On a small wiping robot, a paintbrush serves as a connecting rod. One end turns on an upright steel pin that stands on a flat leg. Something has to carry the brush at the right height on that pin.

Requirements, from the pin's axis and the top of the leg:
- pin 7.94 mm in diameter, plain over the whole height
- underside of the brush's metal ferrule at 31.8 mm, so that the brush lies level
- ferrule flat near the pin, with raised ribs that start 7 mm from the axis on one side and 8.2 mm on the other
- the pin takes all the sideways force; this piece bears the brush's weight, and at worst a 15 N push from a hand
- the brush rocks on it about 40 times a minute, without oil, near damp sponges
- 20 a year

The load is small and the face rubs dry against metal near water, so I choose polypropylene: it needs no oil and can't rust. At 20 a year it is a turned sleeve, faced to 31.8 mm.

The ribs limit the diameter. At 12 mm the sleeve stays 1 mm inside the nearer one and bears on flat metal only. The bore is 8.2 mm, which is 0.26 mm loose on the pin, so the sleeve slips on by hand and never carries the side load. That leaves a wall of 1.9 mm.

Chamfers of 0.3 mm clear the burrs from all four edges and leave about 41 mm² of end face. A 15 N push is then under 0.4 MPa, far below anything that would mark the plastic.

CAD program (CadQuery, mm):

```python
"""Post spacer."""

import cadquery as cq

PIVOT_HOLE = 8.2
SPACER_D, SPACER_LENGTH, SPACER_CHAMFER = 12, 31.8, 0.3

result = (
    cq.Workplane("XY")
    .circle(SPACER_D / 2)
    .circle(PIVOT_HOLE / 2)
    .extrude(SPACER_LENGTH)
    .edges("%CIRCLE")
    .chamfer(SPACER_CHAMFER)
)
```
